This part carries a pipe cutter's sawing head on two rails. In mm, x runs from the centre line, y rearward from the housing's front plate.

- Four rail blocks below: x ±515, y 55 and 465; M8 on 40 × 40, from above.
- Head plate on top, 930 wide, y 340–360: M10 from below, x ±50, ±170, ±290.
- Cheeks, permanently on top: x ±515, y 0–360.
- Chip tray below, 590 wide, y 60–380, drawn out rearward; its front wall passes 4 beneath this part. Runners: M5, x ±322, y 110 and 310. The tray's rear wall: M6, x ±200.
- Tow arm below: M10, x −447 and −403, y 70 and 130.
- Hoses, 46 wide, climb on top from the front edge at x −425. Clamps: M5, 57 apart, y 90, 200, 310.
- Switch flag: M12, x 445, y 495.
- Total weight 760 kg; 60 a year.

Four rail blocks run freely only if their seats lie in one plane. I therefore cut the deck from thicker S235 plate, relieve its stresses, and then mill the faces to 20 mm and drill it on a portal mill. Unrelieved plate could bow as it is cut. The seats get their last cut after the cheeks are welded on.

It measures 1100 × 520 mm. A 580 × 260 opening drops chips into the tray. At the rear, a bay 800 wide and 140 deep gives access to the tray's end and its two screws. The arms beside it, each 150 wide, carry the rear blocks. A notch of 80 × 50 at the front lets the hoses climb.

The head plate's screws sit in counterbores 11 deep. Their 10 mm heads would otherwise catch the tray's front wall.

Even if the rear blocks bore all the weight, each arm would carry 3.7 kN, 105 mm behind the cheek's end: 390 N m, or 39 N/mm² on 150 × 20 mm.

The part in CadQuery (millimetres):

```python
"""Deck. Its underside is z = 0. Its front edge, the brief's y = 0, lies at y = 10 here, since y = 0 is the front plate's outer face."""

import cadquery as cq

RAIL_X = 515
GUIDE_30 = dict(holes=(40, 40))
BLOCK_YS = (475, 885)
TOW_X = -425
TOW_SCREWS = [(TOW_X + x, y) for x in (-22, 22) for y in (490, 550)]
GRIP_HOLES = 57
GRIP_YS = (1065, 364, 510, 620, 730)
SENSOR_X = 445
SENSOR_Y = 915
FRONT_Y = 410
REAR_Y = 790
WALL_T = 10
DECK_T = 20
DECK_W = 1100
DECK_END = 940
DECK_SPOT, TOW_SPOT = 11, 10  # counterbore floors above the deck's underside
CHIP_W, CHIP_Y0, CHIP_Y1, DECK_BAY_W, DECK_BAY_Y = 580, 490, 750, 800, 800
TRAY_SCREW_X = 200
RUNNER_X = 322
RUNNER_Y = 630
RUNNER_HOLES = 200
CABLE_WAY_W = 80
CABLE_WAY_L = 50
MOUNT_T = 20
MOUNT_Y = REAR_Y - WALL_T - MOUNT_T
MOUNT_FEET = (-290, -170, -50, 50, 170, 290)
CLEAR = {8: 9, 10: 11}


def corners(w, h, about=(0, 0)):
    return [(about[0] + i * w / 2, about[1] + j * h / 2) for i in (-1, 1) for j in (-1, 1)]


# the y values count from the machine's front end; these planes take off FRONT_Y
on = cq.Plane.XY(origin=(0, -FRONT_Y, 0))
top = cq.Plane.XY(origin=(0, -FRONT_Y, DECK_T))
blocks = [p for s in (-1, 1) for y in BLOCK_YS for p in corners(*GUIDE_30["holes"], (s * RAIL_X, y))]
feet = [(x, MOUNT_Y + MOUNT_T / 2) for x in MOUNT_FEET]
side = [
    (DECK_W / 2, FRONT_Y + WALL_T),
    (DECK_W / 2, DECK_END),
    (DECK_BAY_W / 2, DECK_END),
    (DECK_BAY_W / 2, DECK_BAY_Y),
]

# plate with the open bay at its rear
deck = (
    cq.Workplane(on)
    .polyline(side + [(-x, y) for x, y in side[::-1]])
    .close()
    .extrude(DECK_T)
    .edges("|Z").edges(">>Y[1]").fillet(20)
    .edges("|Z").edges(">Y").fillet(10)
)

# chip window and cable way
chip_window = (
    cq.Workplane(on)
    .center(0, (CHIP_Y0 + CHIP_Y1) / 2)
    .rect(CHIP_W, CHIP_Y1 - CHIP_Y0)
    .extrude(DECK_T)
    .edges("|Z").fillet(15)
)
cable_way = (
    cq.Workplane(on)
    .center(TOW_X, FRONT_Y + WALL_T)
    .rect(CABLE_WAY_W, 2 * CABLE_WAY_L)
    .extrude(DECK_T)
    .edges("|Z").fillet(10)
)
deck = deck.cut(chip_window).cut(cable_way)

# holes from the top
deck = (
    deck.copyWorkplane(cq.Workplane(top))
    .pushPoints([(TOW_X + s * GRIP_HOLES / 2, y) for y in GRIP_YS[2:] for s in (-1, 1)])
    .hole(5)
    .pushPoints(blocks)
    .cboreHole(CLEAR[8], 14, DECK_T - DECK_SPOT)
    .pushPoints(TOW_SCREWS)
    .cboreHole(CLEAR[10], 18, DECK_T - TOW_SPOT)
    .pushPoints(feet)
    .hole(CLEAR[10])
    .pushPoints(corners(2 * RUNNER_X, RUNNER_HOLES, (0, RUNNER_Y)))
    .hole(5)
    .pushPoints([(SENSOR_X, SENSOR_Y)])
    .hole(12)
)

# counterbores for the head plate's screws, from the underside
deck = deck.cut(cq.Workplane(on).pushPoints(feet).circle(18 / 2).extrude(DECK_SPOT))

# tray screws in the bay's front edge
tray_screws = (
    cq.Workplane("XZ", origin=(0, DECK_BAY_Y - FRONT_Y, DECK_T / 2))
    .pushPoints([(s * TRAY_SCREW_X, 0) for s in (-1, 1)])
    .circle(6 / 2)
    .extrude(16)
)
deck = deck.cut(tray_screws)

result = deck
```
